A rotary valve slides up and down in front of an instrument's tower, while its carriage and motor run behind the tower's cover. This part joins them through a slot in the cover. 600 a year.

Measure from the carriage bracket's front face, on the valve's axis. The valve head's rear face is at 43 mm. Bracket and head both have holes for M4 screws, 19 mm above and below the axis. A 7.86 mm drive shaft turns on the axis. The slot is 20 mm wide and centred.

At the lowest working position, a 20 mm rubber buffer stands with its top 27 mm below the axis, centred 13 mm in front of the bracket and 3 mm to one side. It must stay clear then, but catch this part if the empty carriage falls. That stop takes about 1.7 kN by estimate. The valve head's share is 0.8 kN, acting 62 mm in front of the bracket.

The fall decides the shape. Between the buffer and the valve head's weight, the bending moment is 0.8 kN x 49 mm = 39 N m, so the part should be tall and narrow.

I mill it from 6061 aluminium: 14 mm wide, 48 mm high and 43 mm long. The width leaves 3 mm each side in the slot. The underside is 24 mm below the axis, so it clears the buffer by 3 mm in work and lands on it flat in a fall. Bending stress is then 39,000 x 24 / 128,700 mm⁴ = 7 MPa, which is very little for this alloy.

A 9 mm hole runs through for the shaft, with more than 0.5 mm all round, so the neck guides nothing and needs no fine bore. Each end has two M4 threads, 10.5 mm deep and 19 mm from the axis. It is drilled from both ends and anodised black, since it shows in the slot.

The model, in CadQuery:

```python
"""Neck, drawn standing on its bracket end: z runs forward along the valve's axis, and y is the height."""

import cadquery as cq

THREADS = {4: (0.7, 3.3)}
HEAD_H = 48
NECK_W, NECK_L, NECK_SCREWS = 14, 43, (-19, 19)

pitch, core = THREADS[4]
screws = [(0, y) for y in NECK_SCREWS]

neck = (
    cq.Workplane("XY")
    .box(NECK_W, HEAD_H, NECK_L, centered=(True, True, False))
    .edges("|Z")
    .fillet(1)
    .faces(">Z")
    .workplane()
    .hole(9)
)
for end in ("<Z", ">Z"):
    neck = (
        neck.faces(end)
        .workplane()
        .pushPoints(screws)
        .cboreHole(core, 4, 10.5, depth=10.5 + 3 * pitch)
    )

result = neck
```
